In a wafer-pod opener, a gearmotor below the deck turns two small pins above it, which unlock the pod. Design the rotor that carries the pins. z = 0 is the upper face of its bearing.

- Bearing: 6001 (12 x 28 x 8), inner ring 17.1 across, with a DIN 471 circlip below it.
- A fixed lip with a 24 mm bore surrounds the axis up to z = 1.5.
- The deck fills z = 0 to 5 and has a 38 mm hole, which the rotor should nearly close.
- The pod's underside is at z = 9 and mustn't be touched.
- The two hardened pins are 3.175 mm across, with heads 4.5 x 1 at their feet. They stand on a 26.72 mm circle, within 0.05.
- Drive hub: 12 mm bore from z = −11.5 to −25. Its M4 set screw presses at z = −15, in line with the pins.
- Torque 1.7 N m, over 70° back and forth.
- 300 a year, clean room.

Disc and shaft are one turned piece of 303, so the pins' circle runs true to the bearing seat and no joint between disc and shaft has to carry the 1.7 N m.

The disc is 37 mm across, which leaves a 0.5 mm gap in the deck. It spans z = 2 to 8.5: 0.5 mm above the fixed lip and 0.5 mm below the pod. A 16 mm shoulder under it stands on the bearing's inner ring only. The journal is 12.01 mm for a light press; below the circlip groove the shaft drops to 11.97 mm, so hub and bearing slide on easily.

Torsion at the 11.5 mm groove is 16 x 1,700 / (π x 11.5³) = 6 MPa, so size follows the bearing and not strength. A flat 1 mm deep and 13 mm long takes the set screw.

Each pin carries 1.7 / 0.02672 = 64 N. It is pressed from below into a 3.15 mm seat, and its head lies in a 5 mm sink, so it can't pull out upward.

The model, in build123d:

```python
"""Latch spindle. Disc and shaft in one; its shoulder stands on the bearing at z = 0, and its pins lie along x."""

from build123d import *

ON = (Align.CENTER, Align.CENTER, Align.MIN)
EDGE_BREAK = 0.5
DECK_TOP = 84
DECK_T = 5
DECK_Z = DECK_TOP - DECK_T
PORT_Z = DECK_TOP + 4
LATCH_PIN_CIRCLE = 26.72
DISC_D = 37
DISC_TOP = PORT_Z - 0.5
DISC_T = 6.5
LATCH_PIN_SEAT_D = 3.15
LATCH_PIN_HEAD_H = 1
LATCH_PIN_SINK_D = 5
SHAFT_D, SHAFT_SHOULDER_D, SHAFT_L, SHAFT_FLAT, SHAFT_FLAT_L = 12, 16, 24.5, 1, 13
BEARING_W = 8
JOURNAL_D = SHAFT_D + 0.01
SHAFT_END_D = SHAFT_D - 0.03
SHAFT_CLIP_GROOVE = 11.5
SHAFT_CLIP_T = 1
CLIP_PLAY = 0.1


def rod(d, z0, z1, mode=Mode.ADD):
    with Locations((0, 0, min(z0, z1))):
        Cylinder(d / 2, abs(z1 - z0), align=ON, mode=mode)


def bore(d, z0, z1):
    rod(d, z0, z1, Mode.SUBTRACT)


top = DISC_TOP - DECK_Z
with BuildPart() as spindle:
    rod(DISC_D, top - DISC_T, top)
    rod(SHAFT_SHOULDER_D, 0, top - DISC_T)
    rod(JOURNAL_D, -BEARING_W, 0)
    rod(SHAFT_CLIP_GROOVE, -SHAFT_L, 0)
    rod(SHAFT_END_D, -SHAFT_L, -BEARING_W - SHAFT_CLIP_T - CLIP_PLAY)
    chamfer(spindle.edges().group_by(Axis.Z)[0] + spindle.edges().group_by(Axis.Z)[-1], EDGE_BREAK)
    with Locations((SHAFT_D / 2, 0, -SHAFT_L)):
        Box(2 * SHAFT_FLAT, SHAFT_D, SHAFT_FLAT_L, align=ON, mode=Mode.SUBTRACT)
    with PolarLocations(LATCH_PIN_CIRCLE / 2, 2):
        bore(LATCH_PIN_SEAT_D, top - DISC_T, top)
        bore(LATCH_PIN_SINK_D, top - DISC_T, top - DISC_T + LATCH_PIN_HEAD_H)

result = spindle.part
```
